- Air-intake door on the front of an industrial PC, opened by hand to clean the intake. 200 a year.
- Zero (mm): centre of its opening, 151.7x109 with corners of radius 3.5, in the front face; x right, y back, z up. Shut, it lies flush.
- It turns at least 90 degrees on two shoulder screws, 4 across, on the axis x -67.5, y 5.3. They stand in walls whose inner faces are at z ±54.5; a 0.5 shim lies on the lower wall.
- A ledge at y 1.2, right of x 56, stops it.
- A thumbscrew's sleeve, with a 6.4 seat, is fixed in the door at x 65, z 0. Released, the screw's tip is 0.7 behind the front face and must not stick out at the back.
- The grille behind has 19 cm² of holes; the door must not throttle it.
- 20 N pressed down on the open door's free edge.
- Wiped with diluted alcohol.
- Earthed by its screws, on faces masked from paint.

The brief wants a flush door that passes air, hides the screw's tip and stands 20 N on its edge. It is laser cut from 1.21 mm DC01, folded, tumbled and powder coated.

- **Outline, 150 x 108 mm:** set 0.35 mm to the right, it leaves 1.2 mm at the hinge and 0.5 mm elsewhere. The hinge edge swings 0.75 mm outward within the wall's thickness and would rub in a 0.5 mm gap.
- **24 slots of 40 x 3 mm:** 28 cm² in all, more than the grille.
- **Ears:** folded from the same sheet, with 4.1 mm holes for the 4 mm shoulders, reamed after coating. The load pulls the upper and pushes the lower with 20 x 143 / 107 = 27 N. The lower ear also carries the 20 N itself: 20 x 3.1 / (12 x 1.21² / 6) = 21 MPa at its bend.
- **Two tabs** on the left edge, 6 mm deep, stiffen it.
- **Sleeve's hole:** 6.4 mm, countersunk at the back, where the sleeve is flared in. Hole and countersink are masked from the powder: a coat of 0.07 mm would leave 6.26 mm for the 6.4 mm seat, and part the door from its earth.
- **Thickness:** it covers the tip by 0.5 mm.

The model, in CadQuery:

```python
"""Door."""

import cadquery as cq

T, BEND_R = 1.21, 1.0  # 18 gauge sheet, inside radius
RELIEF = 0.9
DOOR_W = 150
DOOR_H = 108
DOOR_R = 3
DOOR_X = 0.35  # the gap is wider at the hinge, where the edge swings 0.75 outward
SLOT_L, SLOT_W, SLOT_PITCH, SLOT_COUNT = 40, 3, (50, 8.2), (2, 12)
DOOR_TAB_Z, DOOR_TAB_L = (28.5, 47.5), 6  # stiffening tabs at the left edge, either side of the middle
PIVOT_X, PIVOT_Y, PIVOT_HOLE = -67.5, 5.3, 4.1
EAR_X = (-71.5, -59.5)
EAR_L = 10
KNOB_X = 65
FERRULE_SEAT = 6.4
FLARE = 0.4


def flange(sheet, middle, width, out, length):
    """Folds a flange on the sheet, toward +Y. middle is the middle of the bend's outer corner; the sheet runs toward it along out."""
    out = cq.Vector(*out)
    plane = cq.Plane(origin=middle, xDir=out, normal=out.cross(cq.Vector(0, 1, 0)))
    bend = BEND_R + T
    notch = cq.Workplane(plane).box(2 * (bend + 0.5), 2 * T, width + 2 * RELIEF)
    fold = (
        cq.Workplane(plane)
        .moveTo(-bend - 1, 0)
        .lineTo(-bend, 0)
        .tangentArcPoint((0, bend), relative=False)
        .lineTo(0, length)
        .lineTo(-T, length)
        .lineTo(-T, bend)
        .tangentArcPoint((-bend, T), relative=False)
        .lineTo(-bend - 1, T)
        .close()
        .extrude(width / 2, both=True)
    )
    return sheet.cut(notch).union(fold)


left = DOOR_X - DOOR_W / 2
slots = (
    cq.Workplane("XZ", origin=(DOOR_X, 0, 0))
    .rarray(*SLOT_PITCH, *SLOT_COUNT)
    .slot2D(SLOT_L, SLOT_W)
    .extrude(-T)
)
door = (
    cq.Workplane("XZ", origin=(DOOR_X, 0, 0))
    .rect(DOOR_W, DOOR_H)
    .extrude(-T)
    .edges("|Y")
    .fillet(DOOR_R)
    .cut(slots)
)
for side in (-1, 1):
    door = flange(door, (sum(EAR_X) / 2, 0, side * DOOR_H / 2), EAR_X[1] - EAR_X[0], (0, 0, side), EAR_L)
    door = flange(door, (left, 0, side * sum(DOOR_TAB_Z) / 2), DOOR_TAB_Z[1] - DOOR_TAB_Z[0], (-1, 0, 0), DOOR_TAB_L)

pivot = cq.Workplane("XY", origin=(PIVOT_X, PIVOT_Y, 0)).circle(PIVOT_HOLE / 2).extrude(DOOR_H, both=True)
door = door.cut(pivot)
door = (
    door.copyWorkplane(cq.Workplane("ZX", origin=(0, T, 0)))
    .pushPoints([(0, KNOB_X)])
    .cskHole(FERRULE_SEAT, FERRULE_SEAT + 2 * FLARE, 90)
)

result = door
```
